- Covers three sides of a lifting strut's barrel where guests can kick or scratch it. A separate plate closes the fourth side and the top.
- Datum: barrel axis, at the barrel's foot. The barrel is 75 mm square; the strut's fixed part ends 755 up.
- M4 threads in the two flanks: 28.25 mm outward of the axis, 170 and 665 up.
- The strut rises through a housing opening 124 mm wide, whose outer edge lies about 125 up. No bare barrel may show there.
- Breather plugs in the flanks, 22 and 672 up on the centre line, need free air. A grease hole in the outer face, 160 up, should be hidden.
- Load: kicks and leaning guests. The strut tilts a few degrees with the guard on it.
- 360 a year, indoors.

The barrel is strong enough to back the guard, so the sheet can be thin if it lies close. I fold a channel from 1.5 mm DC01, 76 mm inside for a 75 mm barrel. A kick presses it onto the barrel instead of denting a free panel.

The guard needs that 1 mm of play. Powder coat on the two inner faces takes about 0.15 mm of it, and a folded width varies by some 0.3 mm, so at worst 0.55 mm is left. With 0.2 mm of play, many guards would jam on the barrel.

It is 754 mm long. It starts 1 above the barrel's foot, well below the edge of the housing opening, and ends level with the strut's top. Outside it measures 79 mm, which leaves 22.5 mm each side in the opening.

It starts so low because guests look down into the opening. Beside the flanks' outer corners the opening's edge lies about 130 up, and a guest who looks down at 60° sees 39 mm deep into the 22.5 mm gap, so a guard that started 115 up would show about 25 mm of bare barrel. A look along a flank, over the opening's outer edge, runs some 50 mm before it meets the flank's middle, and at 60° it gets down to about 40 up; nearer the flank's inboard edge it reaches the barrel's foot. The plate behind starts 115 up.

The guard's lower end stands behind the end plate of the strut's fork, which reaches 110 up, and below the opening's outer edge at 125. To get at the grease hole, run the rod out, then lift the plate behind and the guard by 130 mm before drawing the guard off.

Each of the three faces has 23 slots, 8 × 68 mm at 45°, on a 23 mm pitch. The steel between them is 8.3 mm wide. One slot lies over each upper breather, and an 8 mm hole in each flank over the lower one. The lowest slots begin above the grease hole, so that stays covered.

Four 4.5 mm holes in the flanks take the M4 screws. The guard is laser-cut flat, folded twice and powder-coated.

CAD program (CadQuery, mm):

```python
"""Strut guard. Origin: the barrel's axis at the guard's lower end, 1 above the barrel's foot; x points outward, z up."""

import cadquery as cq

GUARD_Z, GUARD_T, GUARD_IN = 271, 1.5, 76
SLOTS, SLOT_PITCH, SLOT_L, SLOT_W, SLOT_LEAN, SLOT_MID = 23, 23, 68, 8, 45, 735
GUARD_SCREW_Z = (440, 410)
BREATHER_Z, BREATHER_HOLE = 292, 8  # the lower breathers; slots lie over the upper ones
CASE_Z = 156
CASE_H = 52
BLOCK_Z = CASE_Z + CASE_H
BLOCK_H = 62
BARREL_Z, BARREL_L = BLOCK_Z + BLOCK_H, 705
BARREL = 75
PORT_PITCH = 56.5
HEAD_CAP_Z = BARREL_Z + BARREL_L
HEAD_CAP_H = 50
STRUT_TOP = HEAD_CAP_Z + HEAD_CAP_H
CLEARANCE = {3: 3.4, 4: 4.5, 5: 5.5, 6: 6.6, 8: 9, 10: 11, 12: 13.5}

GUARD_OUT, GUARD_L = GUARD_IN / 2 + GUARD_T, STRUT_TOP - GUARD_Z
GUARD_SCREWS = [(PORT_PITCH / 2, z - GUARD_Z) for z in (GUARD_SCREW_Z[0], HEAD_CAP_Z - 40)]

slot_z = [SLOT_MID - GUARD_Z + (k - (SLOTS - 1) / 2) * SLOT_PITCH for k in range(SLOTS)]


def channel(out, radius):
    """A bar from the guard's open side to out, its two outboard edges rounded."""
    return (
        cq.Workplane("XY", origin=(-BARREL / 2, 0, 0))
        .box(BARREL / 2 + out, 2 * out, GUARD_L, centered=(False, True, False))
        .edges("|Z and >X")
        .fillet(radius)
    )


def slots(plane, both):
    """The row of leaning slots, cut outward from the given plane."""
    return (
        cq.Workplane(plane)
        .pushPoints([(0, z) for z in slot_z])
        .slot2D(SLOT_L, SLOT_W, -SLOT_LEAN)
        .extrude(GUARD_OUT + 1, both=both)
    )


# each bend is one thickness in radius
guard = channel(GUARD_OUT, 2 * GUARD_T).cut(channel(GUARD_IN / 2, GUARD_T))

# the slots rise inboard on both flanks
guard = guard.cut(slots("XZ", True)).cut(slots("YZ", False))

screw_holes = (
    cq.Workplane("XZ")
    .pushPoints(GUARD_SCREWS)
    .circle(CLEARANCE[4] / 2)
    .extrude(GUARD_OUT + 1, both=True)
)
breathers = (  # through both flanks
    cq.Workplane("XZ")
    .center(0, BREATHER_Z - GUARD_Z)
    .circle(BREATHER_HOLE / 2)
    .extrude(GUARD_OUT + 1, both=True)
)

result = guard.cut(screw_holes).cut(breathers)
```
